Some linkages leave a servo at odd angles, or in pairs that mustn't pull exactly opposite each other. This spare output lever, packed loose with each of 50,000 servos a year, should offer pushrod points at several closely spaced angles, at radii between 8 and 11 mm, for 1.3 mm pins. Its seat is a 23-tooth spline (5.8 mm over tips, 5.2 mm at roots, 3.4 mm tall, the top 0.5 mm plain), with a 2.6 mm screw whose head is 5.6 mm across. Stall torque is 0.64 N m, so a rod at 8 mm pulls with 80 N. Users may drill further holes, and nothing obstructs a 30 mm circle above the case.

A full disc gives every direction much the same strength and leaves room for the user's own holes. It is 26 mm across and 2 mm thick, moulded in unfilled PA6, which drills easily.

Eighteen 1.4 mm holes stand in four groups, each stepped by 20°. Two opposite groups have rows at 8 and 11 mm, and the other two a single row at 9 mm. At 8 mm radius a 20° step is 2.8 mm, so 1.4 mm of nylon remains between holes. The outermost holes keep 1.3 mm to the rim.

The hardest pull, 80 N at 8 mm, presses a 1.3 mm pin on its hole with 80 / (1.3 × 2) = 31 MPa.

An 8.6 mm hub below the disc takes the spline, 0.04 mm tight so that it has no play. The spline's bore ends 1.3 mm below the top face, so the screw clamps the horn down on the shaft's end.

CAD program (CadQuery, mm):

```python
"""Disc horn."""

import math
import cadquery as cq

SHORT_DRAFT = 1  # on short walls, ribs and bosses
ROOT_R = 0.35  # in inside corners
SPLINE_GRIP = 0.04  # a horn pushes on tight
SPLINE_TEETH, SPLINE_D, SPLINE_ROOT_D = 23, 5.8, 5.2  # JR 23-tooth servo spline
SPLINE_L = 3.4
HORN_HUB_D, HORN_HUB_H, HORN_T = 8.6, 2.7, 2
HORN_RING_D, HORN_RING_BORE, HORN_RING_H = 7.6, 6, 1
HORN_HOLE_D = 1.4
HORN_SCREW_CLEAR = 2.9
DISC_D, DISC_ROWS, DISC_SINGLE_ROW, DISC_STEP = 26, (8, 11), 9, 20


def polar(radius, angle):
    return radius * math.cos(math.radians(angle)), radius * math.sin(math.radians(angle))


def spline_points(grip):
    """JR 23-tooth serration, closed by grip on the diameter."""
    step = 360 / SPLINE_TEETH
    tooth = ((SPLINE_ROOT_D, -0.38), (SPLINE_D, -0.13), (SPLINE_D, 0.13), (SPLINE_ROOT_D, 0.38))
    return [polar((d - grip) / 2, 90 + (k + f) * step) for k in range(SPLINE_TEETH) for d, f in tooth]


def rims(part, z, radius):
    """The circular edges of that radius at height z."""
    return part.edges("%CIRCLE").filter(lambda e: abs(e.Center().z - z) < 0.01 and abs(e.radius() - radius) < 0.04)


def make_splined_horn(holes):
    """A disc with pushrod holes on the hub that fits the output spline."""
    top = HORN_HUB_H + HORN_T
    disc_top_r = DISC_D / 2 - HORN_T * math.tan(math.radians(SHORT_DRAFT))
    ring_foot_r = HORN_RING_D / 2 + 0.15
    horn = (
        cq.Workplane("XZ")
        .polyline([
            (0, 0),
            (HORN_HUB_D / 2 - 0.3, 0),
            (HORN_HUB_D / 2, HORN_HUB_H),
            (DISC_D / 2, HORN_HUB_H),
            (disc_top_r, top),
            (ring_foot_r, top),
            (HORN_RING_D / 2, top + HORN_RING_H),
            (HORN_RING_BORE / 2, top + HORN_RING_H),
            (HORN_RING_BORE / 2 - 0.1, top),
            (0, top),
        ])
        .close()
        .revolve(360, (0, 0, 0), (0, 1, 0))
    )
    rounded = horn.edges(">Z").vals() + rims(horn, top, ring_foot_r).vals() + rims(horn, top, disc_top_r).vals()
    horn = horn.newObject(rounded).fillet(0.3)
    horn = rims(horn, HORN_HUB_H, HORN_HUB_D / 2).fillet(ROOT_R)
    return (
        horn
        .cut(cq.Workplane("XY").polyline(spline_points(SPLINE_GRIP)).close().extrude(SPLINE_L))
        .cut(cq.Workplane(obj=cq.Solid.makeCone(SPLINE_D / 2 + 0.15, SPLINE_ROOT_D / 2 - 0.05, 0.5)))
        .cut(cq.Workplane("XY").circle(HORN_SCREW_CLEAR / 2).extrude(top))
        .cut(cq.Workplane("XY").pushPoints(holes).circle(HORN_HOLE_D / 2).extrude(top))
    )


groups = ((DISC_ROWS, 0), ((DISC_SINGLE_ROW,), 90), (DISC_ROWS, 180), ((DISC_SINGLE_ROW,), 270))

result = make_splined_horn([polar(r, a + k * DISC_STEP) for radii, a in groups for r in radii for k in (-1, 0, 1)])
```
